Around the suction mouth of a pool cleaner, this piece narrows the gap to the floor so that the water runs fast enough to carry sand, 0.2 m/s at least, while leaves still get in. The mouth is a cover of 40 x 216 mm with 8 mm corners, whose top lies 12 mm over the floor against the tray; the tray has a seat 1 mm deep there, reaching from 3.15 mm inside the cover's edge to 1.5 mm outside it, and the inlets, 30 mm long, are centred 44 mm either side of the middle. The smallest pump draws 0.61 l/s and lowers the tray by 1.2 mm, a full and aged tray may sink 3.8 mm, the vinyl liner has folds and must not be scratched, and the chlorinated water never leaves it; 50,000 a year.

A lip that meets folds in a liner must give way, so it is rubber: EPDM, which bears chlorine, pressed in one piece and parted under its flange.

The flange is 1.2 mm thick in a 1 mm seat. The cover squeezes it by 0.2 mm and holds it all round without screws. The lip hangs just outside the cover's edge, about 1.2 mm thick at the root and thinner toward the floor, so it folds easily.

It ends 4.5 mm over the floor at rest. With the tray 1.2 mm lower, 3.3 mm remain; a sag of 3.8 mm still leaves 0.7. Leaves need more height, so each long side has two gates, 28 mm wide and reaching 9 mm over the floor, in line with the inlets. The open area on the smallest pump is about 500 × 3.3 + 4 × 28 × 4.5 = 2,150 mm². At 0.61 l/s that gives 0.28 m/s, enough for sand.

The part in CadQuery (millimetres):

```python
"""Skirt. A soft lip round the suction mouth, which folds over wrinkles in the liner; z = 0 lies on the duct cover."""

import math

import cadquery as cq

CLOSE = 0.15  # a side, where the gap must also keep water or sand back
BELLY = 12
INLET_Y = 44
COVER = (40, 216)
COVER_R = 8
SKIRT_T = 1.2
SKIRT_FLANGE = 3
SKIRT_GAP = 4.5  # over the floor at rest; at work the water presses the tray down, and the lip must still run clear
GATE = (28, 9)  # the gates for leaves in line with the inlets: width, height
GATE_DRAFT = 10


def cover_outline(amount=0):
    return (
        cq.Sketch()
        .rect(COVER[0] + 2 * amount, COVER[1] + 2 * amount)
        .vertices()
        .fillet(COVER_R + amount)
    )


# The flange lies on the cover
flange = (
    cq.Workplane("XY")
    .placeSketch(cover_outline(CLOSE + SKIRT_T))
    .extrude(SKIRT_T)
    .cut(cq.Workplane("XY").placeSketch(cover_outline(-SKIRT_FLANGE)).extrude(SKIRT_T))
)

# The lip hangs down from it and thins toward its edge
down = cq.Plane(origin=(0, 0, 0), xDir=(1, 0, 0), normal=(0, 0, -1))
lip_height = BELLY - SKIRT_GAP
lip = (
    cq.Workplane(down)
    .placeSketch(cover_outline(CLOSE + SKIRT_T))
    .extrude(lip_height, taper=1)
    .cut(cq.Workplane(down).placeSketch(cover_outline(CLOSE)).extrude(lip_height, taper=-1))
)

# The gates widen downward
top = GATE[0] / 2
bottom = top + GATE[1] * math.tan(math.radians(GATE_DRAFT))
gate = (
    cq.Workplane("YZ")
    .polyline([(-bottom, -BELLY), (bottom, -BELLY), (top, GATE[1] - BELLY), (-top, GATE[1] - BELLY)])
    .close()
    .extrude(COVER[0], both=True)
)

skirt = flange.union(lip)
for y in (-INLET_Y, INLET_Y):
    skirt = skirt.cut(gate.translate((0, y, 0)))

result = skirt
```
